The stem takes a diver's hand torque into a 232 bar valve. It turns but never rises. Heights are above the bar's axis.
- Carrier below: a slot 4 mm wide. Its floor moves from 13 to 15.5 mm and its top from 20 to 22.5 mm as the valve opens.
- Bonnet, lowered over the stem: a 13.5 mm recess from 22.5 to 26.5 mm, with a 1 mm PTFE washer (8.1 x 13.4 mm) at its top, then an 8 H7 bore up to 43 mm.
- An O-ring sits in that bore between 34.5 and 38 mm. Its free opening is 7.3 mm, and it must not be cut during assembly.
- Handwheel: a 6.5 mm square hole from 44.6 to 52.1 mm.
- Retaining nut: M5, 16 mm long, tightened on a shoulder at 52.9 mm.
- Loads: 5 N m, and 1.14 kN outward from gas.
- Dry gas below the O-ring, salt water above.

Gas pushes the stem out, so a 13.3 mm collar holds it in from below against the PTFE washer. Under the collar, a 3.8 mm blade reaches down to 16 mm. That keeps 4 mm in the slot when shut and clears its floor by 0.5 mm when open.

The seal diameter is 7.92 mm, finely turned, which leaves about 0.05 mm of play after plating. The 6.4 mm square lies within that diameter, so the bonnet and its O-ring pass over it. Both ends of the square fall to a 6.8 mm waist, smaller than the ring's 7.3 mm opening, and 20 degree cones lead the ring up again without a sharp edge.

At 5 N m even a plain 6.4 mm round would see 97 MPa, which brass C360 bar carries. The stem is turned, the square and blade are milled, and nickel covers it. The M5 tip has a relief, so the nut tightens on the shoulder and not on the thread's runout.

CAD program (FreeCAD, mm):

```python
"""Stem. Drawn at its heights above the bar's axis."""

import math
import FreeCAD as App
import Part
from FreeCAD import Vector

EDGE = 0.4
PITCH, THREAD_LEAD = 1, 0.7  # the pitch of the carrier's thread, and the chamfer that starts the stem's M5
NECK_Z = 34
SEAT_Z = 7
TURNS = 2.5  # from shut to open; each turn lifts the carrier by PITCH
CARRIER_LENGTH = 12.5
SEAT_PROUD = 0.5  # the soft seat stands this far out of the carrier's lower end
CARRIER_Z = SEAT_Z + SEAT_PROUD
BONNET_Z = CARRIER_Z + CARRIER_LENGTH + TURNS * PITCH
FLANGE_THICK = 4
BONNET_HEX = 5
RECESS_DEPTH = 4
THRUST_THICK = 1
WASHER_THICK = 1.6
THRUST_Z = BONNET_Z + RECESS_DEPTH - THRUST_THICK
WASHER_Z = NECK_Z + FLANGE_THICK + BONNET_HEX
BLADE_Z, BLADE_THICK, BLADE_LENGTH = 16, 3.8, 7
STEM_D, STEM_COLLAR_D = 7.92, 13.3  # leaves 0.05 of play once stem and bonnet are plated
SQUARE_AF, SQUARE_Z = 6.4, WASHER_Z
WAIST_D, RAMP_ANGLE = 6.8, 20  # the square ends in a waist inside the O-ring's bore; cones lead the ring on
STEM_THREAD = 5
STEM_TOP_Z = 66
STEM_RELIEF_D = 3.9
STEM_RELIEF = 1.6
HUB_Z = WASHER_Z + WASHER_THICK
HUB_FLOOR = 7.5
SPRING_Z = HUB_Z + HUB_FLOOR
WHEEL_FLOAT = 0.8  # how far the handwheel can lift against the spring before it meets the nut
SQUARE_TOP_Z = SPRING_Z + WHEEL_FLOAT


def tan(degrees):
    return math.tan(math.radians(degrees))


ramp, thread_start = (STEM_D - WAIST_D) / 2 / tan(RAMP_ANGLE), SQUARE_TOP_Z + STEM_RELIEF
profile = [
    (0, BLADE_Z), (STEM_COLLAR_D / 2 - EDGE, BLADE_Z), (STEM_COLLAR_D / 2, BLADE_Z + EDGE),
    (STEM_COLLAR_D / 2, THRUST_Z), (STEM_D / 2, THRUST_Z),
    (STEM_D / 2, SQUARE_Z - ramp), (WAIST_D / 2, SQUARE_Z), (STEM_D / 2, SQUARE_Z + ramp), (STEM_D / 2, SQUARE_TOP_Z - ramp),
    (WAIST_D / 2, SQUARE_TOP_Z), (STEM_RELIEF_D / 2, SQUARE_TOP_Z), (STEM_RELIEF_D / 2, thread_start),
    (STEM_THREAD / 2, thread_start), (STEM_THREAD / 2, STEM_TOP_Z - THREAD_LEAD),
    (STEM_THREAD / 2 - THREAD_LEAD, STEM_TOP_Z), (0, STEM_TOP_Z), (0, BLADE_Z),
]
stem = Part.Face(Part.makePolygon([Vector(x, 0, z) for x, z in profile])).revolve(
    Vector(0, 0, 0), Vector(0, 0, 1), 360
)

# The blade drives the carrier, the square takes the handwheel
blade_sides = [
    Part.makeBox(2 * STEM_COLLAR_D, STEM_COLLAR_D, BLADE_LENGTH, Vector(-STEM_COLLAR_D, y, BLADE_Z))
    for y in (-BLADE_THICK / 2 - STEM_COLLAR_D, BLADE_THICK / 2)
]
square_height = SQUARE_TOP_Z - SQUARE_Z
square_sides = Part.makeCylinder(STEM_D, square_height, Vector(0, 0, SQUARE_Z)).cut(
    Part.makeBox(SQUARE_AF, SQUARE_AF, square_height, Vector(-SQUARE_AF / 2, -SQUARE_AF / 2, SQUARE_Z))
)

result = stem.cut(blade_sides).cut(square_sides)
Part.show(result)
```
